The top front of a climate cabinet is closed by two steel sheets side by side. Design the upright between them; 25 a year.

Datum: the upright's own axis, with zero at the lower rail's top face. The upper rail's underside is at 625. Both rails are 80 deep, and each offers one M8 × 25 screw on the axis, of which 21.7 stands out past the rail's wall.

The sheets are 1.5 thick before painting. Their middle plane lies 30 in front of the axis, and their facing edges end 15 to the left and right of it. They slide down from above before the upper rail goes on. The upright holds the sheets flat and carries no other load. Its front should be flush with the rails.

Sheets that slide in from above need a groove on each side, and an extruded section has them along its whole length. So the upright is a length of aluminium 6063-T6 profile, sawn to 625 and tapped at the ends.

The section is 80 deep, flush with the rails, and 45 wide. Each side has a groove 2 wide and 8 deep, 30 in front of the axis. A sheet edge at 15 stands 7.5 deep in it and leaves 0.5 at the bottom; the 2 mm width takes the sheet with its paint. The groove's mouth is chamfered.

The walls are 2.5 thick, with one web from front to back in the middle. In that web sits a single screw port, tapped M8 28 deep at both ends for the 21.7 that enters. One screw an end does not stop the bar from twisting. The sheets, which stand in the rails' grooves too, keep it square.

The part in CadQuery (millimetres):

```python
"""Top mullion. It lies along x about its middle: its lower end, the brief's zero, is at x = 312.5, its upper end at x = -312.5, and its front faces -y."""

import cadquery as cq

TAP_DRILL = {8: 6.8}
BAR = 80
BAR_WALL = 2.5
NARROW_BAR = 45
GROOVE_W = 2
GROOVE_DEEP = 8
GROOVE_AT = -30
GROOVE_LEAD = 1
RAIL_Z = (98, 803, 1578, 2283)

length = RAIL_Z[3] - RAIL_Z[2] - BAR
h = NARROW_BAR
port_d = 8
thread = 28

end = cq.Workplane("YZ", origin=(-length / 2, 0, 0))

# An extrusion: a web across the middle, and a wall round the screw port and each groove
bar = end.rect(BAR, h).extrude(length).edges("|X").fillet(2)
bar = bar.cut(end.rect(BAR - 2 * BAR_WALL, h - 2 * BAR_WALL).extrude(length))
bar = bar.union(end.rect(BAR - 2, BAR_WALL).extrude(length))
bar = bar.union(end.circle(port_d / 2 + BAR_WALL).extrude(length))

for side in (1, -1):
    wall_deep = GROOVE_DEEP + BAR_WALL
    wall = (
        end.center(GROOVE_AT, side * (h - wall_deep) / 2)
        .rect(GROOVE_W + 2 * BAR_WALL, wall_deep)
        .extrude(length)
    )
    groove = (
        end.center(GROOVE_AT, side * (h - GROOVE_DEEP) / 2)
        .rect(GROOVE_W, GROOVE_DEEP)
        .extrude(length)
    )
    # lead-in at the mouth
    lead = (
        end.center(GROOVE_AT, side * h / 2)
        .polygon(4, GROOVE_W + 2 * GROOVE_LEAD)
        .extrude(length)
    )
    bar = bar.union(wall).cut(groove).cut(lead)

# The port, tapped at both ends
bar = bar.cut(end.circle(TAP_DRILL[port_d] / 2).extrude(length))
for x in (-length / 2, length / 2 - thread):
    bar = bar.cut(cq.Workplane("YZ", origin=(x, 0, 0)).circle(port_d / 2).extrude(thread))

result = bar
```
